Both arms of a push-up robot must swing together, driven from one lever in the trunk. Design the shaft that joins them; we build 100,000 toys a year.

Count from the robot's middle. The lever's hub grips the shaft from 9.6 to 21.5 mm on the left. Each arm's hub has a socket from 30.7 to 37 mm, one on each side. All three are acetal mouldings that are pushed on by hand tools, and they take their bores from your section. The slimmest is 5.6 mm outside and needs 1 mm of wall. On the right the shaft passes through a 4 mm hole without touching.

Each arm lets go at 0.22 N m, so that is the most either end has to carry. The hubs run in the torso's walls and take the arms' weight. The arms should stay within 1 degree of each other.

The shaft has to pass torque into three plastic hubs without pins or glue, so I take drawn hexagon bar. Its flats drive the hubs, and the only work is sawing to length, pointing the ends and zinc plating.

Across flats it measures 3 mm, 3.46 over the corners. That leaves 1.07 mm of wall in the 5.6 mm hub and clears the 4 mm hole.

The hexagon sees 220 / (0.188 × 27) = 43 MPa at 0.22 N m, which is little for C45 steel. The longer free length, from the lever's hub to the right arm, is 40 mm and, taken as a 3 mm round bar to be safe, twists by 220 × 40 / (79,000 × 7.95) = 0.014 rad, or 0.8 degrees.

The length is 74 mm, so the ends reach the floors of both sockets and the shaft can't wander. Each end tapers at 45 degrees to 2.2 mm, so that it finds the tight sockets.

CAD program (build123d, mm):

```python
"""Shoulder shaft."""

import math
from build123d import *

LEAD = 0.4
SHOULDER_HEX = 3
GROOVE_D = 1.9
GROOVE_W = 0.55
SHOULDER_SHAFT_L = 74


def spot(axis, u, v, h):
    """Outlines drawn across X are in (Y, Z), those across Y in (X, Z), those across Z in (X, Y)."""
    return Vector(*{"X": (h, u, v), "Y": (u, h, v), "Z": (u, v, h)}[axis])


def oblong(u0, u1, v0, v1, radius=0):
    return [(u0, v0, radius), (u1, v0, radius), (u1, v1, radius), (u0, v1, radius)]


def ring(axis, outline, height):
    """A closed wire of lines and corner arcs; height is a number or a function of (u, v)."""
    lift = lambda p: spot(axis, p.X, p.Y, height(p.X, p.Y) if callable(height) else height)
    points, bends = [Vector(*p[:2]) for p in outline], []
    for before, here, after, given in zip(points[-1:] + points, points, points[1:] + points[:1], outline):
        a, b, radius = (before - here).normalized(), (after - here).normalized(), given[2] if given[2:] else 0
        half = math.acos(max(-1, a.dot(b))) / 2
        reach = radius / math.tan(half)
        bends.append([here + a * reach, here + (a + b).normalized() * (radius / math.sin(half) - radius), here + b * reach] if radius else [here])
    edges = []
    for bend, following in zip(bends, bends[1:] + bends[:1]):
        edges += [Edge.make_three_point_arc(*map(lift, bend))] if bend[1:] else []
        edges.append(Edge.make_line(lift(bend[-1]), lift(following[0])))
    return Wire(edges)


def turned(axis, at, profile, side=1):
    """A body of revolution about a line along the axis, from a profile of (radius, height)."""
    plane = Plane(spot(axis, *at, 0), x_dir=(0, 0, -1) if axis != "Z" else (0, -1, 0), z_dir=spot(axis, 0, 0, side))
    return Solid.revolve(Face(ring("Y", profile, 0)), 360, Axis.Z).transform_shape(plane.reverse_transform)


def hexagon(across, low, high, turn=0):
    with BuildPart() as bar:
        with BuildSketch(Plane.XY.offset(low)):
            RegularPolygon(across / 2, 6, major_radius=False, rotation=turn)
        extrude(amount=high - low)
    return bar.part


across = SHOULDER_HEX
low = -SHOULDER_SHAFT_L / 2
high = SHOULDER_SHAFT_L / 2
grooves = ()

r, point = across / 2 + 0.5, across / 2 - LEAD
with BuildPart() as shaft:
    add(hexagon(across, low, high))
    add(turned("Z", (0, 0), [(0, low), (point, low), (r, low + r - point), (r, high - r + point), (point, high), (0, high)]), mode=Mode.INTERSECT)
    for z in grooves:
        add(turned("Z", (0, 0), oblong(GROOVE_D / 2, r, z, z + GROOVE_W)), mode=Mode.SUBTRACT)

result = shaft.part
```
